- Carries one pusher motor under a toy aircraft's wing. Datum: centre of the motor's shaft-side face; x aft, z up, square to the wing's span; mm.
- Motor: 6 diameter, 12 long, 0.8 shaft to the rear, two leads 1.4 apart at the front. Its axis rises 3° aft. It sheds 0.5 W.
- Wing: 1 mm foam sheet, falling 16.7° aft. Its lower trailing edge passes x -6.3, z 5.1, swept 10.3°.
- A nylon arm, 2.8 along x and 2.0 high, centred at x -18.5 with its top 0.7 below the wing, enters from inboard. It offers 3.1 of length. The holder is glued to the arm with cyanoacrylate and to the wing with hot melt.
- The propeller is pressed on the shaft and may later be levered off; the motor must stay put.
- In a crash, motor and propeller (1.5 g) stop from 5.2 m/s.
- The same part fits left and right: 200,000 a year.

The motor has to snap in and stay cool, so the holder is a cradle open below. Its 0.6 mm walls spring, which calls for PA6. Lips on both sides narrow the mouth to 5.5 mm; once the 6 mm can is in, each lip still presses by 0.15 mm.

Walls 0.7 mm thick close both ends. The rear one holds the can when a propeller is levered off, and the front one backs it when one is pressed on. Slots 2.4 mm wide let shaft and leads through.

Crash loads go into the arm, through a socket with 0.1 mm of play on each side. A finger 5.5 mm long lies on the wing and leaves 0.8 mm for the 1 mm sheet, so the foam is gripped. Behind the trailing edge 0.35 mm stays free, as the sweep takes up 0.27 mm over half the clip's 3 mm width.

The jaw is cored from both sides to a 0.6 mm web. The part is symmetrical, so one mould serves both sides.

The part in CadQuery (millimetres):

```python
"""Motor holder."""

from math import asin, atan2, cos, degrees, radians, sin, sqrt, tan
import cadquery as cq

SHEET = 1
SWEEP, DIHEDRAL = 10.3, 8
ENTRY = 20  # slope of the section at the leading edge
NOSE_FLAT, CAMBER_R, CAMBER_BEND, REAR_FLAT = 1.5, 45, 37, 26  # a flat, one bend, and the flat that ends at the trailing edge
UPPER_ROOT = (44.5, 0, 49.5)
DRAFT = 0.5
LEAD_IN = 0.3
ARM_X, ARM_WIDTH, ARM_DEPTH = 93.8, 2.8, 2.7
PINCH = 0.2  # the finger squeezes the sheet by this much
MOTOR_AT = (112.3, 35.3, 42)  # middle of the right motor's shaft-side face, in the aircraft
THRUST_TILT = 3  # the shafts rise to the rear, which brings the thrust line nearer to the balance point
MOTOR_D = 6
MOTOR_L = 12
HOLDER_WALL, SOCKET_PLAY = 0.6, 0.1  # the play is on each side of the arm's end
CRADLE_SKIRT, END_WALL, END_PLAY, END_SLOT = 1.8, 0.7, 0.1, 2.4  # open below, with a slotted wall at each end of the can
BARB, BARB_LENGTH, BARB_GRIP = 0.24, 6, 0.15  # the can snaps in past a lip on each side, which stays sprung by the grip
CLIP_WIDTH, FINGER_LENGTH, FINGER_WALL, CLIP_HEEL, CLIP_R = 3, 5.5, 0.8, 3.5, 1
CLIP_PLAY = 0.35  # behind the swept trailing edge
SPANWISE = cq.Vector(tan(radians(SWEEP)), 1, tan(radians(DIHEDRAL))).normalized()
CHORDWISE = (cq.Vector(1, 0, 0) - SPANWISE * SPANWISE.x).normalized()
SECTION = cq.Plane(origin=(0, 0, 0), xDir=CHORDWISE, normal=SPANWISE * -1)
EXIT = CAMBER_BEND - ENTRY
REAR_NORMAL = SECTION.yDir * cos(radians(EXIT)) + CHORDWISE * sin(radians(EXIT))
HOLDER_TILT = degrees(atan2(-REAR_NORMAL.y, REAR_NORMAL.z))
REAR_SLOPE = degrees(asin(REAR_NORMAL.x))


def heading(slope):
    return cq.Vector(cos(radians(slope)), sin(radians(slope)))


def trailing_edge():
    """(x, z) of the lower trailing edge in the clip's middle plane."""
    centre = heading(ENTRY) * NOSE_FLAT + heading(ENTRY - 90) * CAMBER_R
    tail = centre + heading(90 - EXIT) * (CAMBER_R - SHEET) + heading(-EXIT) * REAR_FLAT
    start = cq.Vector(*UPPER_ROOT) + SECTION.toWorldCoords(tail)
    # at the middle of the motor's shaft-side face, leaning to stand square under the wing
    tilt = radians(HOLDER_TILT)
    frame = cq.Plane(origin=MOTOR_AT, xDir=(1, 0, 0), normal=(0, -sin(tilt), cos(tilt)))
    along = (frame.origin - start).dot(frame.yDir) / SPANWISE.dot(frame.yDir)
    point = frame.toLocalCoords(start + SPANWISE * along)
    return cq.Vector(point.x, point.z)


TONGUE_TOP = HOLDER_WALL + SOCKET_PLAY  # under the wing
CRADLE_R = MOTOR_D / 2
CRADLE_FRONT, CRADLE_REAR = -MOTOR_L - END_PLAY - END_WALL, END_PLAY + END_WALL
JAW = ARM_DEPTH + SOCKET_PLAY + HOLDER_WALL


def under_clip(x, depth):
    """(x, z) in the holder, depth under the wing; x counts aft from the motor's face, along the aircraft."""
    edge = trailing_edge()
    z = edge.y + (edge.x - x) * tan(radians(REAR_SLOPE)) - depth * cos(radians(HOLDER_TILT))
    return heading(-THRUST_TILT) * x + heading(90 - THRUST_TILT) * z


def arch(x, radius, depth, flare=0.0):
    """A half round on straight sides that reach depth below its centre."""
    foot = radius + depth * tan(radians(flare))
    return (
        cq.Workplane("YZ", origin=(x, 0, 0))
        .moveTo(-radius, 0)
        .threePointArc((0, radius), (radius, 0))
        .lineTo(foot, -depth)
        .lineTo(-foot, -depth)
        .close()
    )


def corner(body, point):
    """The edge across the clip at (x, z)."""
    return body.edges("|Y").edges(cq.NearestToPointSelector((point.x, 0, point.y)))


def make_motor_holder():
    """An open cradle for the motor under a clip: the finger lies on the wing, and the jaw below it has a socket for the nylon arm.

    The origin is the brief's, but x is the motor's axis, so x and z are turned 3 degrees from the brief's.
    """
    edge, slope = under_clip(trailing_edge().x, 0), REAR_SLOPE + THRUST_TILT

    def at(along, over):
        return edge - heading(-slope) * along + heading(90 - slope) * over

    front, rear = (ARM_X - MOTOR_AT[0] + way * (ARM_WIDTH / 2 + SOCKET_PLAY) for way in (-1, 1))
    grip, crown = SHEET - PINCH, CRADLE_R + HOLDER_WALL

    outline = [
        under_clip(front - HOLDER_WALL, JAW),
        under_clip(rear + HOLDER_WALL, JAW),
        (CRADLE_FRONT + END_WALL / 2, CRADLE_R),
        (edge.x + FINGER_WALL + CLIP_HEEL, CRADLE_R),
        at(-CLIP_PLAY - FINGER_WALL, grip + FINGER_WALL),
        at(FINGER_LENGTH, grip + FINGER_WALL),
        at(FINGER_LENGTH, grip),
        at(-CLIP_PLAY, grip),
        at(-CLIP_PLAY, 0),
        under_clip(front - HOLDER_WALL, 0),
    ]
    side = cq.Workplane("XZ", origin=(0, CLIP_WIDTH / 2, 0))
    clip = side.polyline(outline).close().extrude(CLIP_WIDTH)
    clip = corner(clip, at(-CLIP_PLAY - FINGER_WALL, grip + FINGER_WALL)).fillet(CLIP_R)
    clip = corner(clip, at(FINGER_LENGTH, grip)).chamfer(LEAD_IN)  # the wing is tucked in from the front
    top, floor = TONGUE_TOP - SOCKET_PLAY, ARM_DEPTH + SOCKET_PLAY
    socket = [under_clip(front, floor), under_clip(rear, floor), under_clip(rear, top), under_clip(front, top)]
    clip = clip.cut(
        cq.Workplane("XZ", origin=(0, CLIP_WIDTH / 2, 0)).polyline(socket).close().extrude(CLIP_WIDTH)
    )
    inner = [corner(clip, point).val() for point in (*socket, at(-CLIP_PLAY, 0))]
    clip = clip.newObject(inner).fillet(2 * SOCKET_PLAY)

    # the jaw is cored out to a web from both sides
    first, last = rear + HOLDER_WALL, edge.x - 3 * HOLDER_WALL
    pocket = (
        cq.Workplane("XZ", origin=(0, -HOLDER_WALL / 2, 0))
        .polyline([
            under_clip(first, JAW - HOLDER_WALL),
            (CRADLE_FRONT + END_WALL, crown + 0.1),
            (under_clip(last, HOLDER_WALL).x, crown + 0.1),
            under_clip(last, HOLDER_WALL),
            under_clip(first, HOLDER_WALL),
        ])
        .close()
        .extrude(CLIP_WIDTH / 2)
        .edges("|Y")
        .fillet(LEAD_IN)
        .faces(">Y")
        .edges()
        .fillet(HOLDER_WALL / 3)
    )
    clip = clip.cut(pocket).cut(pocket.mirror("XZ"))

    # cradle: its rear wall holds the can when a propeller is pulled off, its front wall backs the cap when one is pressed on
    length = CRADLE_REAR - CRADLE_FRONT
    cradle = (
        arch(CRADLE_FRONT, crown, CRADLE_SKIRT)
        .extrude(length)
        .cut(arch(CRADLE_FRONT, END_SLOT / 2, CRADLE_SKIRT, DRAFT).extrude(length))
    )
    room = (
        arch(END_PLAY, CRADLE_R, CRADLE_SKIRT, DRAFT)
        .extrude(-MOTOR_L - 2 * END_PLAY)
        .faces("<X or >X")
        .edges("not |Y")
        .fillet(1.5 * END_PLAY)
    )

    # lips, with a lead-in below
    crest = (CRADLE_R - BARB, -sqrt(CRADLE_R ** 2 - (CRADLE_R - BARB + BARB_GRIP) ** 2))
    lip = (
        cq.Workplane("YZ", origin=(-MOTOR_L / 2 - BARB_LENGTH / 2, 0, 0))
        .polyline([(CRADLE_R, 0), crest, (CRADLE_R + END_PLAY, -CRADLE_SKIRT), (CRADLE_R + END_PLAY, 0)])
        .close()
        .extrude(BARB_LENGTH)
    )
    return clip.union(cradle).cut(room).union(lip).union(lip.mirror("XZ"))


result = make_motor_holder()
```
